Under a home robot's base plate, a sprung castor arm swings on a level steel shaft. Two of these parts carry that shaft, so 100 are needed a year.

- The shaft is 16 mm bright bar, its axis 19.5 mm below the plate's underside.
- The plate is 5 mm thick and has two M5 threads, 14 mm either side of the axis.
- A set collar, 28 mm outside, runs against one end face.
- The shaft swings through 9.3 degrees, a few times for each ramp or threshold.
- Loads: up to 100 N across the shaft, and 110 N along it through the collar.
- Nothing may hang more than 35 mm below the plate.
- Dust and hair are present, and nobody will oil it.

A slow swing of 9.3 degrees does not need a rolling bearing. The part is a plain bearing in PA12, which runs dry on bright bar. Over a 16 mm length, 100 N gives 100 / (16 × 16) = 0.4 MPa.

It is printed from powder with the bore upright, so the layers lie square to the shaft and the hole comes out round. The bore is 16.3 mm; the 0.3 mm of play covers print tolerance and two hangers slightly out of line.

The block is 40 × 16 × 30 mm, and a 26 mm barrel round the bore keeps nearly 5 mm of wall below the shaft, 32.5 mm under the plate. The barrel's end face also takes the collar's thrust. Two 5.5 mm holes run the full height, so long M5 screws clamp the nylon against the plate in compression.

The model, in CadQuery:

```python
"""Shaft hanger. A plain nylon bearing for the castor shaft, whose axis is its origin; its top lies on the base."""

import cadquery as cq

PIN_EDGE = 0.5
BASE_Z = 70
SWING_Z = 50.5
SWING_D = 16
HANGER_SIZE = (40, 16, 30)
HANGER_PITCH = 28
HANGER_PLAY = 0.3

top = BASE_Z - SWING_Z
barrel = cq.Workplane("XZ").circle(SWING_D / 2 + 5).extrude(HANGER_SIZE[1] / 2, both=True)
bore = cq.Workplane("XZ").circle((SWING_D + HANGER_PLAY) / 2).extrude(HANGER_SIZE[1], both=True)

hanger = (
    cq.Workplane("XY", origin=(0, 0, top - HANGER_SIZE[2]))
    .box(*HANGER_SIZE, centered=(True, True, False))
    .edges("|Z")
    .fillet(3)
    .union(barrel)
    .cut(bore)
)
# the rims of the bore: larger than the corner fillets, smaller than the barrel
hanger = hanger.edges(cq.selectors.RadiusNthSelector(1)).chamfer(PIN_EDGE)
hanger = (
    hanger.faces(">Z")
    .workplane(origin=(0, 0, top))
    .pushPoints([(-HANGER_PITCH / 2, 0), (HANGER_PITCH / 2, 0)])
    .hole(2 * 2.75)
)

result = hanger
```
